Cartons of up to 30 kg roll along a conveyor at 0.25 m/s and must halt at a fixed line, where a gripper lifts them. The side rails' tops are the datum height; at each rail there is an M6 thread 20.5 beyond the line and 192 from the centre. Cartons ride on rollers 24 lower, and the lowest carton's top is 106 above the rails. The gripper overhangs it, so stay well below that. An M12 sensor looks through on the centre line, 31 above the rails; a round weld nut M12x1, 18 across and 10 long, holds it from behind. Output is 100 conveyors a year.

A folded strip of 2 mm stainless 304 spans both rails: cartons rub on it, and paint would wear off. It is 410 long. The foot runs 35 back and takes one screw on each rail, the wall stands 51 high, and a 12 mm lip turns back at the top, so that the raw upper edge faces away from the cartons. The gripper keeps 55 mm above it.

A 30 kg carton at 0.25 m/s brings 0.94 J. If the cardboard gives 5 mm, the peak force is about 380 N. Over 384 mm between screws that bends the strip with 36 N m, or some 53 MPa, and most of this stiffness comes from the wide foot. The carton also tips the wall back. Every carton is higher than the wall, and one that bulges or leans meets its top edge first: 190 N for each screw, 51 up, make 9.7 N m. The screw sits 13 from the strip's end, so only some 35 mm of the foot's length carry that, and they see about 415 MPa. Stainless 304 yields at 210 MPa, so the stop as drawn can bend back, and the line moves with it. It must be folded from 3 mm sheet, which brings this stress down to about 185 MPa.

The sensor's hole is 12.2, so its face can sit behind the wall's, where no carton hits it.

The part in CadQuery (millimetres):

```python
"""End stop."""

import cadquery as cq

CONVEYOR_W = 420
RAIL_TOP = 787
GUIDE_T = 2
FLANGE_SCREW_Y = 192
STOP_X, STOP_TOP, STOP_FOOT, STOP_LIP, CARTON_SENSOR_Z = 780, 838, 35, 12, 818
CLEAR = {3: 3.4, 4: 4.5, 5: 5.5, 6: 6.6, 8: 9, 10: 11, 12: 13.5, 16: 17.5}

RAIL_Y = CONVEYOR_W / 2
STOP_SCREW_X = STOP_X - STOP_FOOT / 2 - 3
STOP_H = STOP_TOP - RAIL_TOP
BEND_R = 2 * GUIDE_T   # outside radius; the inside one is GUIDE_T

stop = (
    cq.Workplane("XZ", origin=(0, RAIL_Y - 5, 0))
    .moveTo(-STOP_FOOT, 0)
    .lineTo(-BEND_R, 0)
    .tangentArcPoint((0, BEND_R), relative=False)
    .lineTo(0, STOP_H - BEND_R)
    .tangentArcPoint((-BEND_R, STOP_H), relative=False)
    .lineTo(-STOP_LIP, STOP_H)
    .lineTo(-STOP_LIP, STOP_H - GUIDE_T)
    .lineTo(-BEND_R, STOP_H - GUIDE_T)
    .tangentArcPoint((-GUIDE_T, STOP_H - BEND_R), relative=False)
    .lineTo(-GUIDE_T, BEND_R)
    .tangentArcPoint((-BEND_R, GUIDE_T), relative=False)
    .lineTo(-STOP_FOOT, GUIDE_T)
    .close()
    .extrude(2 * (RAIL_Y - 5))
)

screw_holes = (
    cq.Workplane("XY")
    .pushPoints([(STOP_SCREW_X - STOP_X, s * FLANGE_SCREW_Y) for s in (-1, 1)])
    .circle(CLEAR[6] / 2)
    .extrude(GUIDE_T)
)
sensor_hole = (
    cq.Workplane("YZ")
    .center(0, CARTON_SENSOR_Z - RAIL_TOP)
    .circle(12.2 / 2)
    .extrude(-GUIDE_T)
)

result = stop.cut(screw_holes).cut(sensor_hole)
```
